Before any live contact of a coffee pot's mains inlet touches, this contact must have earthed the pot, and it must part last. Measure along its axis from the outer face of the phenolic plate that holds it. The plate is 4 mm thick, with a 3.2 mm hole and, on the outside, a hexagonal pocket 2 mm deep and 5.9 mm across flats. The live pins reach 9.2 mm out. The connector's contact hole is 3.4 mm wide and 14 mm deep, and the shroud round the pins ends at 17 mm. Behind the plate go an M3 nut, a ring terminal, a lock washer and a second nut, 5.8 mm in all. The pin must carry fault current, resist damp and not turn when the nuts are tightened. 50,000 a year.

Brass C260 conducts well and can be cold-headed; nickel plating keeps the contact clean in damp air. Heading and thread rolling suit this volume better than turning a hexagon bar down to 3 mm.

The pin is 3 mm in diameter and reaches 12.2 mm out from the plate, 3 mm beyond the live pins. It therefore makes first and breaks last, yet stays 4.8 mm inside the shroud and short of the bottom of the contact hole. Its nose has a 1 mm radius to lead it into the contact.

A hexagon collar, 5.5 mm across flats and 1.2 mm thick, sits on the pocket's floor. It takes the push of the connector and stops the pin turning. The M3 tail is 9 mm long: 2 mm of plate and 5.8 mm of nuts, ring and washer leave 1.2 mm over. The ring is clamped between the two nuts, so the contact pressure does not depend on the plastic.

The model, in CadQuery:

```python
"""Earth pin.

z = 0 is the pocket's floor, where the collar sits. The contact end points
to -Z, and the plate's outer face lies at z = -2.
"""

import math

import cadquery as cq

PIN_D = 3
EARTH_PIN_L = 13
PIN_TAIL = 9
PIN_FLATS = 5.5
PIN_COLLAR_T = 1.2
PIN_NOSE = 1
length = EARTH_PIN_L

pin = (
    cq.Workplane("XY")
    .circle(PIN_D / 2)
    .extrude(-(PIN_COLLAR_T + length))
    .faces("<Z")
    .edges()
    .fillet(PIN_NOSE)
)
collar = (
    cq.Workplane("XY")
    .polygon(6, PIN_FLATS / math.cos(math.pi / 6))
    .extrude(-PIN_COLLAR_T)
)
tail = cq.Workplane("XY").circle(PIN_D / 2).extrude(PIN_TAIL)  # M3

result = pin.union(collar).union(tail)
```
